Below a crane's grip, the load shaft has to be joined to the cup in which the hook turns. This part makes that joint, and everything that hangs on the hook hangs on it.

Datum: the shaft's lower shoulder.
- The shaft is 20 mm above the shoulder. Below it come a 4 mm relief and an M16 thread that ends at 20 mm.
- A spring, 27 mm across, stands round the shaft and rests on this part, level with the shoulder.
- The grip above it, 48 mm across with its rubber, comes down to 3 mm over that same level.
- The cup is 66 mm outside, with a 36 mm bore, and opens upward. The hook's nut inside needs to be reached for inspection, so the joint must come apart.

The hoist can pull 3.15 kN for a moment while braking. The hook turns endlessly and must not unscrew anything. 100 a year.

Since this is in the load path and round, I turn it from C45 bar and blacken it. It is 66 mm across, like the cup, and 22 mm thick, so the whole M16 thread of the shaft lies inside it. On that thread 3.15 kN means 3,150 / 157 = 20 MPa.

Four M5 screws on a 51 mm circle hold the cup. Each takes 790 N, or 55 MPa. Their heads are sunk 6 mm, because the grip comes within 3 mm of the upper face; 16 mm of steel remains beneath them. The middle of that face stays flat for the spring.

A 35.9 mm pilot, 2 mm high, centres the cap in the cup's bore, so hook and shaft share one axis.

An M8 thread enters from the side, 11 mm down, where it meets the shaft's thread. A set screw there stops the turning hook from unscrewing the cap.

CAD program (CadQuery, mm):

```python
"""Swivel cap, the right way up. z = 0 is the face that lies on the cup; the shaft's shoulder, the brief's datum, is at the upper face, z = 22."""

import cadquery as cq

CLEAR = {3: 3.4, 4: 4.5, 5: 5.5, 6: 6.6, 8: 9, 10: 11, 12: 13, 16: 17.5, 20: 22}
SWIVEL_D = 66
SWIVEL_CAP_T = 22
SWIVEL_BORE = 36
SWIVEL_SCREWS = (51 / 2, 45, 360, 4)  # radius, start, angle, count
SWIVEL_SINK = (9, 6)

spigot_r = (SWIVEL_BORE - 0.1) / 2
cap_r = SWIVEL_D / 2

cap = (
    cq.Workplane("XZ")
    .polyline([
        (16 / 2, -2),
        (spigot_r - 0.5, -2),
        (spigot_r, -2 + 0.5),
        (spigot_r, 0),
        (cap_r - 0.5, 0),
        (cap_r, 0.5),
        (cap_r, SWIVEL_CAP_T - 2),
        (cap_r - 2, SWIVEL_CAP_T),
        (16 / 2, SWIVEL_CAP_T),
    ])
    .close()
    .revolve(360, (0, 0), (0, 1))
)

# screw holes, sunk from the upper face
cap = (
    cap.copyWorkplane(cq.Workplane("XY", origin=(0, 0, SWIVEL_CAP_T)))
    .polarArray(*SWIVEL_SCREWS)
    .cboreHole(CLEAR[5], *SWIVEL_SINK)
)

# radial hole from the rim into the bore
cap = cap.cut(
    cq.Workplane("YZ", origin=(SWIVEL_D / 2, 0, SWIVEL_CAP_T / 2))
    .circle(8 / 2)
    .extrude(-SWIVEL_D / 2)
)

result = cap
```
